Please design the rivet that joins a corkscrew's lever to its handle. Measure from the handle's mid-plane; both sides are alike.

The lever has two hardened ears, with inner faces at 5.7 mm and outer faces at 7.2 mm. Each has a 3.0 mm hole with a 6 mm dish round it in the outer face, cut by a 118° drill point. Between the ears lie two bushes, 3.0 mm bore, which butt at the mid-plane and fill the whole 11.4 mm. The rivet must clamp the ears on these bushes for good; the handle turns on the bushes, not on the rivet.

Thrust across the joint is 530 N at worst, shared by the two ears. The ends show and pass close to the fingers, so they should be smooth and stand less than 1 mm proud. It will be rinsed. We need 50,000 a year.

The bushes stop the ears from being squeezed onto the handle, so this can be a plain solid rivet, set hard. Soft 304 wire suits that: it heads without cracking against the hardened ears and does not rust.

The shank is 2.9 mm, which slides into the 3.0 mm holes. In double shear it sees 530 / (2 × 6.6) = 40 MPa.

Each head is 4.4 mm across and its underside slopes at the dish's own angle, so it seats on the cone and not on an edge. Being narrower than the 6 mm dish, it sits down inside it. The 0.9 mm dome then stands only 0.4 mm above the ear, with no rim for a finger to catch. At 1.5 times the wire's diameter, the head is also small enough to form in one blow.

The model, in FreeCAD:

```python
"""Lever rivet."""

from math import atan, cos, radians, sin, tan

import FreeCAD as App
import Part
from FreeCAD import Vector

PLAY = 0.1  # of a rivet or bush in its hole
RIVET_HOLE = 3
LINK_WIDTH = 14.4
DISH, DISH_ANGLE = 6, 118  # the dish round the lever rivet is cut by a drill's point
RIVET_HEAD, RIVET_DOME, LEVER_HEAD = 4, 0.9, 4.4


def domed_rivet(grip, head=RIVET_HEAD, sink=0):
    """As set, with a dome at each end; sink is the slope under each head."""
    shank, seat = (RIVET_HOLE - PLAY) / 2, grip / 2
    top = seat + RIVET_DOME
    radius = ((head / 2) ** 2 + RIVET_DOME**2) / (2 * RIVET_DOME)
    angle = atan(RIVET_DOME / (head / 2))  # from the top of the dome to the middle of its arc
    outline = Part.makePolygon([
        Vector(0, 0, top),
        Vector(0, 0, 0),
        Vector(shank, 0, 0),
        Vector(shank, 0, seat - sink * (head / 2 - shank)),
        Vector(head / 2, 0, seat),
    ])
    dome = Part.Arc(
        Vector(head / 2, 0, seat),
        Vector(radius * sin(angle), 0, top - radius * (1 - cos(angle))),
        Vector(0, 0, top),
    ).toShape()
    profile = Part.Face(Part.Wire(outline.Edges + [dome]))
    half = profile.revolve(Vector(0, 0, 0), Vector(0, 0, 1), 360)
    return half.fuse(half.mirror(Vector(0, 0, 0), Vector(0, 0, 1)))


sink = 1 / tan(radians(DISH_ANGLE / 2))

result = domed_rivet(LINK_WIDTH - sink * (DISH - LEVER_HEAD), LEVER_HEAD, sink)
Part.show(result)
```
